Please design the leg that stands at two diagonal corners of a cargo drone, 40 a year. Its axis leans 28° from upright, inward toward the body. Stations run up the axis from the ground; y is level, square to the lean.

- The foot's flat top is 16 mm above the ground. Its 20.6 mm square plug reaches up inside to station 68, with M3 bolts along y at 36 and 57.
- A brace is bolted on along y at station 209, M5.
- Two gussets, 25 mm apart, hold it with M5 bolts along y at 308 and 338; they begin at 294.
- A level tie strip lies on the −y face, 157 mm above the ground, with two 4 mm rivets 12 mm apart.
- The body's underside is 318 mm above the ground.

A hard landing puts 337 N upright on the foot. Keep it light; it works outdoors.

The gussets and the plug settle the tube: 25 mm square with a 2 mm wall, in 6061-T6. Both ends are mitred level, so the leg stands flat on its foot and ends at the body's underside.

To save mass I mill 16 mm holes at 33 mm pitch, 29 in all. They take about 31 g off a 170 g tube. The −y face has no hole behind the tie, and the rows break where the brace is bolted.

The critical section is at station 269, the highest with holes in all four faces. There 337 × 269 × sin 28° = 42,600 N mm over 520 mm³ gives 82 MPa in bending, and compression adds 5: about a third of yield.

The M5 bolts go through 8.1 mm holes with bonded sleeves, so that they cannot squeeze the tube. The tie's rivet holes pass one wall only. Anodising finishes it.

The part in OpenSCAD (millimetres):

```openscad
// Leg right hand.

$fn = 96;
eps = 0.01;

SIDES = [1, -1];
M3_HOLE = 3.4;
RIVET_HOLE = 4.1;

ARM_Z = 360;
ARM = 30;  // square tubes
RAIL = 25;
LEG_WALL = 2;
SHEET = 2;
BOTTOM = ARM_Z - ARM / 2 - RAIL;
TOP = ARM_Z + ARM / 2 + RAIL;
BELLY = BOTTOM - SHEET;
MID_CROSS_Y = 150;
SLEEVE_D = 8;
GLUE_PLAY = 0.1;  // a sleeve passes both walls of its tube and is bonded into them with epoxy
LEG_Y = 296;
SPLAY = 28;
FOOT_H = 16;
FOOT_BOLTS = [36, 57];
LEG_HOLE = 16;
LEG_PITCH = 33;
LEG_LOW = [for (k = [0:4]) 55 + LEG_PITCH * k];
LEG_HIGH = [for (k = [0:3]) 236 + LEG_PITCH * k];
GUSSET_BOLTS = [308, 338];
TIE_Z = 157;
TIE_RIVET = 6;
STAY_DROP = LEG_Y - RAIL / 2 - MID_CROSS_Y;  // a stay falls as far as it runs along the body, so that both ends are alike
STAY_STATION = (BELLY - STAY_DROP) / cos(SPLAY);

LEG_SLEEVES = concat([STAY_STATION], GUSSET_BOLTS);

module tube_section(side, wall) {
    difference() {
        square(side, center = true);
        square(side - 2 * wall, center = true);
    }
}

// Drills from the mouth along the horizontal direction way.
module drill(mouth, way, d, depth) {
    translate(mouth)
        rotate([0, 90, atan2(way[1], way[0])])
            translate([0, 0, -eps])
                cylinder(d = d, h = depth + eps);
}

// Lightening holes by face. The face that looks to the middle of the aircraft, y = -hand, carries the tie and the stay.
function leg_holes(hand) =
    let (across = concat([for (k = [1:4]) LEG_LOW[k]], [LEG_HIGH[0], LEG_HIGH[1]]))
    [
        [[1, 0], concat(LEG_LOW, LEG_HIGH)],
        [[-1, 0], concat(LEG_LOW, LEG_HIGH)],
        [[0, hand], across],
        [[0, -hand], [for (t = across) if (t != LEG_LOW[4]) t]]
    ];

// Across, station, diameter and whether both walls are drilled.
leg_bolt_holes = concat(
    [for (t = FOOT_BOLTS) [0, t, M3_HOLE, true]],
    [for (t = LEG_SLEEVES) [0, t, SLEEVE_D + GLUE_PLAY, true]],
    [for (s = SIDES) [s * TIE_RIVET * cos(SPLAY), TIE_Z / cos(SPLAY) - s * TIE_RIVET * sin(SPLAY), RIVET_HOLE, false]]
);

// The space between the foot and the belly, level when the leg is splayed.
module level_slab() {
    rotate([0, SPLAY, 0])
        translate([-TOP, -RAIL, FOOT_H])
            cube([2 * TOP, 2 * RAIL, BELLY - FOOT_H]);
}

module leg(hand) {
    difference() {
        intersection() {
            linear_extrude(TOP) tube_section(RAIL, LEG_WALL);
            level_slab();
        }
        for (face = leg_holes(hand), t = face[1])
            drill([face[0][0] * RAIL / 2, face[0][1] * RAIL / 2, t], -face[0], LEG_HOLE, 3);
        for (b = leg_bolt_holes)
            drill([b[0], -hand * RAIL / 2, b[1]], [0, hand], b[2], b[3] ? RAIL + 3 : 3);
    }
}

leg(hand = 1);
```
